A hand tool swings on a ball above the lid of a vacuum chamber. This part is the spacer that sets the ball's height. Datum: the lid's top face.

- Below: lid 12.7 mm thick, with a hole that is 33 mm at the top face and flares to 42 mm at the underside, and its own 37 × 2 mm O-ring in a groove reaching 42.4 mm diameter.
- Above: a flat-bottomed seat ring, 60 mm across. The ball's centre is 9.5 mm above its underside. Another 37 × 2 mm O-ring, squeezed 20 to 25%, seals this joint.
- Six M5 studs on a 50 mm circle end at +44 mm. The parts and nuts above need 25.7 mm of that.
- The withdrawn tool holder, 9 mm in diameter, hangs from 11 to 37 mm below the ball's centre. It may show at most 1 mm under the lid and swings 20 degrees.
- Load: up to 0.5 kN sideways at the ball; vacuum inside.

Make 50 a year.

Height is the main choice. To hide the tool holder, the spacer must be at least 37 − 1 − 12.7 − 9.5 = 13.8 mm high, and the studs allow 18.3 mm. I choose 14 mm, which leaves 0.8 mm of the holder showing and keeps the stack low.

It is turned from 304 bar, 60 mm across to match the seat ring. The bore is 33 mm, like the top of the lid's hole. A holder leaning 20 degrees needs about 27 mm at the lower end, so it clears by 3 mm a side.

The seat ring is flat, so the upper groove goes here: 37 mm inside, 2.7 mm wide and 1.5 mm deep, which squeezes the 2 mm cord 25% when the faces meet. The underside stays flat for the lid's own O-ring. Six plain 5.5 mm holes pass the studs, outside both seals.

The part in FreeCAD (millimetres):

```python
"""Socket body."""

import math

import FreeCAD as App
import Part
from FreeCAD import Vector

HOUSING_SEAL = (37, 2)
SMALL_EDGE = 0.3
HOUSING_D = 60
BODY_H = 14
THROAT_D = 33
HOUSING_GROOVE_W, HOUSING_GROOVE_H = 2.7, 1.5
STUD_N = 6
STUD_CIRCLE = 50
STUD_START = 30
STUD_CLEAR = 5.5


def disc(d, z0, z1, x=0, y=0):
    return Part.makeCylinder(d / 2, z1 - z0, Vector(x, y, z0))


def rims(piece, d):
    """The round edges of that diameter, lowest first."""
    edges = [e for e in piece.Edges
             if isinstance(e.Curve, Part.Circle) and abs(2 * e.Curve.Radius - d) < 0.001]
    return sorted(edges, key=lambda e: e.CenterOfMass.z)


def stud_places():
    angles = [math.radians(STUD_START + i * 360 / STUD_N) for i in range(STUD_N)]
    return [(STUD_CIRCLE / 2 * math.cos(a), STUD_CIRCLE / 2 * math.sin(a)) for a in angles]


def annulus(bore, width, z0, z1):
    return disc(bore + 2 * width, z0, z1).cut(disc(bore, z0 - 1, z1 + 1))


body = disc(HOUSING_D, 0, BODY_H)
body = body.cut(disc(THROAT_D, -1, BODY_H + 1))
body = body.makeChamfer(SMALL_EDGE, rims(body, HOUSING_D) + rims(body, THROAT_D))
body = body.cut(annulus(HOUSING_SEAL[0], HOUSING_GROOVE_W, BODY_H - HOUSING_GROOVE_H, BODY_H + 1))
body = body.cut([disc(STUD_CLEAR, -1, BODY_H + 1, x, y) for x, y in stud_places()])

result = body
Part.show(result)
```
